This part carries a tilting motor pod above the deck of a classroom car. Datum: the deck, at the post's centre.

Below, the deck has two screw bosses 5.6 mm to the left and right, for 2.6 x 12 screws with 4.9 mm heads, which should go 7 mm into it. It also has two sockets 2.5 mm wide and 1.4 deep, 5.5 mm ahead and behind. A switch shelf overhangs from the front to within 8.2 mm of the centre, 8.2 mm above the deck.

Above, the pod's fork pivots on a crosswise 2 mm screw, 43 mm up. Its cheeks stand 3.05 mm apart, are rounded to a 3.6 mm radius about the pivot, and are clamped by up to 60 N. The pod tilts 50° each way, until saddles shaped for a 5 mm round rod land 8 mm below the pivot.

Pupils push with 5 N in any direction, 75 mm above the pivot. A 5 mm screwdriver must reach the screws from above. Volume: 50,000 a year.

A sideways push is the worst case, because the hinge cannot turn that way. The fork's gap allows a tongue 3 mm thick, and I make its neck 4.4 mm wide: 5 × 78.7 / (4.4 × 3² / 6) = 60 MPa. ABS would yield. Injection-moulded PA6-GF30 carries it.

The rod is 5 mm, as the saddles need, and sees about 46 MPa at its root. A collar widens it to 6.2 mm, sideways only, just below the cheeks. That is as wide as it can be while a 5 mm driver still passes to the screws.

The tongue ends in a 6 mm round with a 2.2 mm eye for the pivot screw.

The foot is 18 mm across and 5 mm high, so it stays under the shelf and leaves the screws their 7 mm. It is hollow, with 2 mm walls, two screw bosses and a cross of ribs under the rod. Two 2.3 mm pegs place it. The post lies along the mould's parting, and a slide cores the foot. The mould opens fore and aft, so the crosswise eye needs a small slide of its own.

The model, in CadQuery:

```python
"""Post. A rod on a round foot, ending in the tongue of the tilt hinge. Origin: the middle of the sole."""

import cadquery as cq
from math import radians, sqrt, tan

DRAFT, FINE_DRAFT = 1, 0.6
DECK_Z = 26.5
BOSS_D = 5.6
TILT_Z = 69.5
FOOT_D, FOOT_H, FOOT_ROUND = 18, 5, 0.7
FOOT_WALL, FOOT_RIB = 2, 1.4  # hollow underneath
DOWEL_D = 2.3
DOWEL_L = 1.2
DOWEL_X = 5.5
POST_D, POST_ROOT, COLLAR_W, COLLAR_H, COLLAR_DROP = 5, 0.3, 6.2, 1.3, 3.9
TONGUE_D = 6
TONGUE_W = 4.4
TONGUE_T = 3
PIVOT_HOLE = 2.2
SCREW_Y = 5.6
SCREW_HOLE = 2.9


def slope(angle):
    return tan(radians(angle))


axis_z = TILT_Z - DECK_Z
collar_z, r = axis_z - COLLAR_DROP, FOOT_D / 2
screws = [(0, -SCREW_Y), (0, SCREW_Y)]

# The foot's top falls away from the mould's parting
eaves = FOOT_H - FOOT_D * slope(FINE_DRAFT)
roof = (
    cq.Workplane("XZ")
    .polyline([(-FOOT_D, 0), (FOOT_D, 0), (FOOT_D, eaves), (0, FOOT_H), (-FOOT_D, eaves)])
    .close()
    .extrude(FOOT_D, both=True)
)
post = cq.Workplane("XY").circle(r).extrude(FOOT_H).intersect(roof)
post = post.edges("%ELLIPSE").fillet(FOOT_ROUND)
post = post.cut(cq.Workplane("XY").circle(r - FOOT_WALL).extrude(FOOT_H - FOOT_WALL, taper=DRAFT))

# Screw bosses, and a cross of ribs under the rod
ceiling = cq.Workplane("XY", origin=(0, 0, FOOT_H - FOOT_WALL))
bosses = ceiling.pushPoints(screws).circle(BOSS_D / 2).extrude(FOOT_WALL - FOOT_H, taper=DRAFT)
rib_x = ceiling.rect(FOOT_D - FOOT_WALL, FOOT_RIB).extrude(FOOT_WALL - FOOT_H, taper=DRAFT)
rib_y = ceiling.rect(FOOT_RIB, FOOT_D - FOOT_WALL).extrude(FOOT_WALL - FOOT_H, taper=DRAFT)
post = post.union(rib_x.union(rib_y).union(bosses))

dowel_top = FOOT_H - FOOT_WALL + 0.4
dowel = (
    cq.Workplane("XZ")
    .polyline([
        (0, -DOWEL_L),
        (DOWEL_D / 2 - 0.3, -DOWEL_L),
        (DOWEL_D / 2, 0.4 - DOWEL_L),
        (DOWEL_D / 2, dowel_top),
        (0, dowel_top),
    ])
    .close()
    .revolve(360, (0, 0, 0), (0, 1, 0))
)
post = post.union(dowel.translate((-DOWEL_X, 0, 0))).union(dowel.translate((DOWEL_X, 0, 0)))
post = post.cut(cq.Workplane("XY").pushPoints(screws).circle(SCREW_HOLE / 2).extrude(FOOT_H + 1))

toe, heel = (POST_D / 2 + POST_ROOT, FOOT_H - 0.1), (POST_D / 2, FOOT_H + POST_ROOT)
rod = (
    cq.Workplane("XZ")
    .moveTo(*toe)
    .lineTo(0, FOOT_H - 0.1)
    .lineTo(0, collar_z - COLLAR_H)
    .lineTo(POST_D / 2, collar_z - COLLAR_H)
    .lineTo(*heel)
    .tangentArcPoint(toe, relative=False)
    .close()
    .revolve(360, (0, 0, 0), (0, 1, 0))
)

# The collar spreads sideways only, under the cheeks
collar = (
    cq.Workplane("XY", origin=(0, 0, collar_z - COLLAR_H))
    .circle(POST_D / 2)
    .workplane(offset=COLLAR_H)
    .ellipse(POST_D / 2, COLLAR_W / 2)
    .loft()
)

neck = -sqrt((TONGUE_D / 2) ** 2 - (TONGUE_W / 2) ** 2)
hinge = cq.Workplane("XZ", origin=(0, 0, axis_z))
tongue = (
    hinge.moveTo(-TONGUE_W / 2, -COLLAR_DROP)
    .lineTo(TONGUE_W / 2, -COLLAR_DROP)
    .lineTo(TONGUE_W / 2, neck)
    .threePointArc((0, TONGUE_D / 2), (-TONGUE_W / 2, neck))
    .close()
    .extrude(TONGUE_T / 2, both=True)
)
post = post.union(rod).union(collar).union(tongue)
post = (
    post.edges("%CIRCLE")
    .filter(lambda e: abs(e.radius() - TONGUE_D / 2) < 1e-6)
    .chamfer(0.2)
)
post = post.cut(hinge.circle(PIVOT_HOLE / 2).extrude(TONGUE_T, both=True))

result = post
```
